A turning spindle uses plain ground bar, 12 mm in diameter, with no shoulder. Its bearings need something to clamp against from below.

- Sits on the bar directly under a bearing whose inner ring is 12 mm in the bore and 17.1 mm outside; it must not touch the outer ring.
- A nut at the top clamps the whole stack on to it with up to 1,000 N.
- A hardened pin, 4 mm in diameter, crosses the bar and this part 6.5 mm below the bearing's face. It also sticks out as the spindle's rotation stop, where 1.2 N m may act.
- The fixed housing around it has a 23 mm opening and ends 3 mm below the bearing's face.
- Runs inside a closed head, without lubrication or care.
- 300 a year.

The collar turns a plain bar into a shouldered shaft, so the bar can be used at its ground size instead of being turned down from thicker stock.

Its outside is 16 mm, less than the inner ring's 17.1 mm, so it bears on that ring alone and clears the housing's opening by 3.5 mm. The bore is 12.05 mm and slides over the bar.

The clamp force passes into the pin through the walls on both sides: 2 x 1.98 x 4 = 15.8 mm², so 1,000 N presses with 63 MPa. Stainless steel 303 takes this, turns cleanly and needs no coating that would change the fit.

The pin's hole is 3.98 mm, a press fit. At 12 mm long, the collar keeps 4.5 mm of metal above the hole and 3.5 mm below. The bearing end has 0.3 mm chamfers inside and out, so no burr lifts it off the ring.

The part in CadQuery (millimetres):

```python
"""Stop collar. The shaft's shoulder; its cross pin stands out and meets the housing's stop pin.

The collar's lower end is at z = 0, and the bearing's face at z = 12.
"""

import cadquery as cq

DOWEL_HOLE = {3: 2.98, 4: 3.98}
BEARINGS = {623: (3, 5.2, 10, 4), 684: (4, 5.6, 9, 4), 685: (5, 6.9, 11, 5), 7001: (12, 17.1, 28, 8)}  # bore, inner ring, outside, width
SHAFT_D = 12
BEARING_W, BEARING_GAP, BEARING_PILOT = BEARINGS[7001][3], 2, 23
LOWER_BEARING = BEARING_PILOT - 2 * BEARING_W - BEARING_GAP
COLLAR_L = 12
SLEEVE_D = 16
CROSS_PIN_Z = LOWER_BEARING - 6.5
STOP_COLLAR = (SLEEVE_D, SHAFT_D + 0.05, COLLAR_L)


def turned(corners):
    """An outline of (radius, z), revolved about z."""
    return cq.Workplane("XZ").polyline(corners).close().revolve(360, (0, 0), (0, 1))


def sleeve(outer, bore, length):
    return turned([(bore / 2, 0), (outer / 2, 0), (outer / 2, length - 0.3), (outer / 2 - 0.3, length), (bore / 2 + 0.3, length), (bore / 2, length - 0.3)])


cross_hole = (
    cq.Workplane("XZ", origin=(0, 0, CROSS_PIN_Z - LOWER_BEARING + COLLAR_L))
    .circle(DOWEL_HOLE[4] / 2)
    .extrude(SLEEVE_D / 2, both=True)
)

result = sleeve(*STOP_COLLAR).cut(cross_hole)
```
